We need a mount for the servo that drives a robot's vertical ball screw by toothed belt. It fixes to the rear of a 12.7 mm aluminium mast plate, with 206 mm free between the mast's side cheeks.

The motor's axis is upright, 47.3 mm behind the plate's rear face, and the shaft points down. The motor has a 60 mm square flange, 7 mm thick, with four 5.5 mm holes on a 70 mm circle and a 50 mm pilot. Below its face, the belt runs at 19.5 mm, and from 10 mm down the mast plate is cut away 56 mm wide. The belt pulls toward the mast with up to 150 N and must be tightened here. The motor weighs 1.3 kg. Sixty a year.

A flat plate that lies level, fixed to the mast by one edge, is enough, milled from 6061-T6. At 9.53 mm thick it stays above the cut-away in the mast plate, so its whole edge bears.

Tightening needs no slots or extra slide. The bore is 52 mm for a 50 mm pilot, and M4 screws sit in the motor's 5.5 mm holes, so the motor shifts 0.75 mm each way before it is clamped. The M4 threads use the full plate thickness.

Two M5 threads in the edge, 84 mm apart, take screws through the mast plate, outside the 56 mm gap. Belt and weight try to tip the mount about its lower edge: 150 × 10 + 13 × 47 ≈ 2100 N mm. Over 4.8 mm that pulls about 440 N on two M5 screws, far below their preload.

The part in FreeCAD (millimetres):

```python
"""Lift motor mount. The origin is on the motor's axis, in the mount's lower face; z points up, and the -y edge bears on the mast plate."""

import math

import FreeCAD as App
import Part
from FreeCAD import Vector

PLATE, THICK_PLATE = 9.53, 12.7
PITCH = {2.5: 0.45, 3: 0.5, 4: 0.7, 5: 0.8, 6: 1, 8: 1.25, 12: 1.75}


def circle(pcd, count, start=0):
    angles = [math.radians(start + 360 * k / count) for k in range(count)]
    return [(pcd / 2 * math.cos(a), pcd / 2 * math.sin(a)) for a in angles]


def pair(half, middle=0):
    return (middle - half, middle + half)


def top(z, points):
    return [Vector(x, y, z) for x, y in points]


def front(y, points):
    return [Vector(x, y, z) for x, z in points]


def block(xs, ys, zs, radius):
    box = Part.makeBox(xs[1] - xs[0], ys[1] - ys[0], zs[1] - zs[0], Vector(xs[0], ys[0], zs[0]))
    corners = [e for e in box.Edges if e.BoundBox.ZLength > (zs[1] - zs[0]) / 2]
    return box.makeFillet(radius, corners)


def drill(shape, spots, d, depth, direction=Vector(0, 0, -1)):
    for spot in spots:
        shape = shape.cut(Part.makeCylinder(d / 2, depth, spot, direction))
    return shape


def tap_blind(shape, spots, m, depth, direction):
    shape = drill(shape, spots, m, depth, direction)
    return drill(shape, spots, m - PITCH[m], depth + 2 * PITCH[m], direction)


SCREW_H = 25
SERVO_HOLES = circle(70, 4, 45)
SERVO_PILOT = 50
BELT_TAKE_UP = 1  # play round the motor's pilot; M4 screws in the motor's 5.5 holes let it shift 0.75 each way to tighten the belt

LIFT_BELT_CENTRES = 85
LIFT_MOUNT_HOLES = pair(42)


def motor_mount(reach, hole_spread):
    """A plate round a servo's pilot that is fixed by its -y edge."""
    plate = block(pair(hole_spread + 7), (-reach, 34), (0, PLATE), 3)
    plate = drill(plate, top(PLATE, [(0, 0)]), SERVO_PILOT + 2 * BELT_TAKE_UP, PLATE)
    return drill(plate, top(PLATE, SERVO_HOLES), 4, PLATE)


LIFT_MOUNT_REACH = LIFT_BELT_CENTRES - SCREW_H - THICK_PLATE


def make_lift_motor_mount():
    mount = motor_mount(LIFT_MOUNT_REACH, LIFT_MOUNT_HOLES[1])
    spots = front(-LIFT_MOUNT_REACH, [(x, PLATE / 2) for x in LIFT_MOUNT_HOLES])
    return tap_blind(mount, spots, 5, 12, Vector(0, 1, 0))


result = make_lift_motor_mount()
Part.show(result)
```
